Design the outlet valve body for a bottle-top reagent pump, 20,000 a year. It lies horizontally, and all distances run outward from its inner face. The port is reamed to 8.5 mm up to 2.8 mm and threaded M10 × 1 from 4.3 to 15.3 mm; a cover with a 10.6 mm hole ends at 25.8 mm, and beyond it a hood leaves 15 mm of width. A seat with a 6.28 mm stem, 3.5 mm long, closes the inner end. A 5 mm ball rests at 4.54 mm, backed by a 3.8 mm spring that starts at 6.46 mm and is 10 mm long when fitted. An FEP tube, 6 mm outside and 4 mm bore, is held by an M10 × 1 nut starting at 32.8 mm, which pinches it at 45.8 mm. Pressure reaches 2.5 bar; even a hard stroke must leave 3.1 mm² open. Liquids are dilute acids, alkalis and alcohols, with steam at 121 °C.

PTFE turned from rod meets the chemical and steam demands, with the hexagon and an inner slot milled.

The nose is 8.58 mm across, a 0.08 mm tight seal in the reamed bore. Behind the seat's 6.2 mm socket lies a 6 mm ball chamber, then a 4.2 mm pocket that ends at 16.46 mm and so sets the spring's length.

A hard stroke drives the ball back 2.1 mm onto the pocket's edge, which would shut off the flow. A slot 5.9 × 2.5 mm across that edge, 2 mm deep, leaves 3.6 mm² open beside the ball. The bore beyond narrows from 3 to 2.5 mm, still 4.9 mm².

The 12 mm hexagon starts at 26.8 mm, 1 mm outside the cover, so a spanner reaches it. It fits the hood at 13.9 mm over its corners. A second M10 × 1 thread takes the tube nut, and the barb's crest ends at 45.8 mm, where the nut pinches.

CAD program (OpenSCAD, mm):

```openscad
// Outlet valve.

$fn = 96;
eps = 0.01;

VALVE_THREAD = [10, 1];
FINE_RELIEF = 2;
SEAL_D = 8.5;
PASSAGE_D = 3;
BALL_D = 5;
SEAT_D = 5;
CHAMBER_D = 6;
BALL_RISE = BALL_D / 2 * sqrt(2);  // centre above the apex of a 90 degree seat
HEX_AF = 12;
HEX_L = 5;
NIPPLE_L = 7;
GRIP = 0.08;
BARB = 0.25;
BARB_LAND = 2.5;
BARB_BACK = 4.5;
BARB_CREST = 5;
NOSE_D = SEAL_D + GRIP;
NOSE_L = 6.5;
NOSE_CHAMFER = 0.3;
VALVE_THREAD_END = 15.5;
PLUG_L = 3.5;
SEAT_PLUG = 6.2;
OUTLET_HEX = 26.8;
UNION_L = 9;
SPOUT_TUBE = [6, 4];
POCKET_D = 4.2;
OUTLET_BORE_L = 28;
SPOUT_BORE = 2.5;
OUTLET_CHAMBER = 8;
BYPASS = [5.9, 2.5];
BYPASS_DEPTH = 2;
SPRING_D = 3.8;
SPRING_WIRE = 0.3;
SPRING_L = 10;
OUTLET_BALL = PLUG_L - SEAT_D / 2 + BALL_RISE;
SPRING_START = OUTLET_BALL + sqrt(pow(BALL_D / 2, 2) - pow(SPRING_D / 2 - SPRING_WIRE, 2));
SPRING_POCKET = SPRING_START + SPRING_L;
OUTLET_NIPPLE = OUTLET_HEX + HEX_L + UNION_L;

// Nose, thread and shank of a valve body, up to its hexagon. The nose is tight
// in its bore, and the thread starts clear of the tap's lead.
function valve_outline(hexagon) =
    let (r = VALVE_THREAD[0] / 2, nose = NOSE_D / 2)
    [
        [nose - NOSE_CHAMFER, 0],
        [nose, NOSE_CHAMFER],
        [nose, NOSE_L],
        [r, NOSE_L + r - nose],
        [r, VALVE_THREAD_END],
        [nose, VALVE_THREAD_END],
        [nose, hexagon]
    ];

// The hollow in a valve's nose: a bore for its plug, then the ball's chamber.
function chamber_outline(plug, depth) = [
    [0, -eps],
    [plug / 2 + 0.2, -eps],
    [plug / 2 + 0.2, 0],
    [plug / 2, 0.2],
    [plug / 2, PLUG_L + 0.3],
    [CHAMBER_D / 2, PLUG_L + 0.3],
    [CHAMBER_D / 2, depth]
];

// A land that keeps the tube square, a neck and a barb.
function nipple_outline(start, tube) =
    let (r = tube[1] / 2, crest = r + BARB)
    [
        [crest, start],
        [crest, start + BARB_LAND],
        [r, start + BARB_LAND],
        [r, start + BARB_BACK],
        [crest, start + BARB_BACK],
        [crest, start + BARB_CREST],
        [r - 0.2, start + NIPPLE_L]
    ];

module slot(length, d) {
    hull()
        for (side = [-1, 1])
            translate([side * (length - d) / 2, 0])
                circle(d = d);
}

module valve() {
    union_start = OUTLET_HEX + HEX_L;
    r = VALVE_THREAD[0] / 2;
    nose = NOSE_D / 2;
    end = OUTLET_NIPPLE + NIPPLE_L;

    difference() {
        union() {
            translate([0, 0, OUTLET_HEX])
                cylinder(d = HEX_AF / cos(30), h = HEX_L, $fn = 6);

            rotate_extrude()
                polygon(concat(
                    [[0, 0]],
                    valve_outline(OUTLET_HEX),
                    [
                        [nose, union_start + FINE_RELIEF],
                        [r, union_start + FINE_RELIEF],
                        [r, OUTLET_NIPPLE - 0.7],
                        [nose, OUTLET_NIPPLE]
                    ],
                    nipple_outline(OUTLET_NIPPLE, SPOUT_TUBE),
                    [[0, end]]
                ));
        }

        rotate_extrude()
            polygon(concat(chamber_outline(SEAT_PLUG, OUTLET_CHAMBER), [[0, OUTLET_CHAMBER]]));

        for (bore = [[POCKET_D, SPRING_POCKET], [PASSAGE_D, OUTLET_BORE_L], [SPOUT_BORE, end + eps]])
            translate([0, 0, -eps])
                cylinder(d = bore[0], h = bore[1] + eps);

        // liquid gets by when a hard stroke drives the ball against the pocket
        translate([0, 0, OUTLET_CHAMBER - eps])
            linear_extrude(BYPASS_DEPTH + eps)
                slot(BYPASS[0], BYPASS[1]);
    }
}

valve();
```
